- Bearing in the root of a folding propeller blade, which is moulded round it in glass-filled nylon.
- The root is a ring 30 mm across and 12 mm thick, centred on the pivot.
- It turns on a stainless bush of 7.9 mm, up to 100° each way, whenever the rotor starts or is packed.
- Washers slide on both faces of the root, so nothing may stand proud.
- At top speed the blade pulls 2,300 N across the bore; lift also tries to tilt the root on the bush.
- Rain and dust, no grease.
- 2,400 a year.

If the nylon ran on the bush itself, 2,300 N would press it with 2,300 / (7.9 × 12) = 24 MPa. A metal eye takes that pressure and hands it on over a larger face.

It is turned from 6061, 12 mm long, so that it ends flush with the root. The body is 14 mm across, with a collar of 18 mm over the middle 7 mm. Together they offer the nylon 14 × 5 + 18 × 7 = 196 mm², which halves the pressure to 12 MPa. The collar also keys the eye, so it can't slide out along the pivot when lift tilts the root. It still leaves 6 mm of nylon round it and 2.5 mm above and below. Only towards the neck, where two grooves core out the blade from below, is it down to 3 mm; the pull presses the eye on the opposite side.

The bore is reamed to 8.03 mm, a free running fit. Hard anodising lets it swing dry on steel.

The model, in build123d:

```python
"""Blade eye. Swings on the bush, and spreads the blade's pull over the root, which is keyed on its collar"""

from build123d import *

ROOT_T = 12
BLADE_BUSH = 8
EYE_D, EYE_BORE, EYE_COLLAR = 14, BLADE_BUSH + 0.03, (18, 7)  # a metal eye is moulded into the root


class Turned(BasePartObject):
    """A turned shape from its diameters and their places along the axis."""

    def __init__(self, profile, axis=Axis.Z, mode=Mode.ADD):
        outline = [(d / 2, 0, at) if axis == Axis.Z else (at, 0, d / 2) for d, at in profile]
        super().__init__(Solid.revolve(Face(Wire.make_polygon(outline)), 360, axis), mode=mode)


def outline(points):
    """A face inside the points, whichever way they run round."""
    area = sum(p[0] * q[1] - q[0] * p[1] for p, q in zip(points, points[1:] + points[:1]))
    return Face(Wire.make_polygon(points if area > 0 else points[::-1]))


EYE_HALF = [(EYE_D, ROOT_T / 2), (EYE_D, EYE_COLLAR[1] / 2), (EYE_COLLAR[0], EYE_COLLAR[1] / 2)]
EYE_OUTSIDE = EYE_HALF + [(d, -z) for d, z in EYE_HALF[::-1]]

with BuildPart() as eye:
    Turned([(EYE_BORE, ROOT_T / 2), *EYE_OUTSIDE, (EYE_BORE, -ROOT_T / 2)])

result = eye.part
```
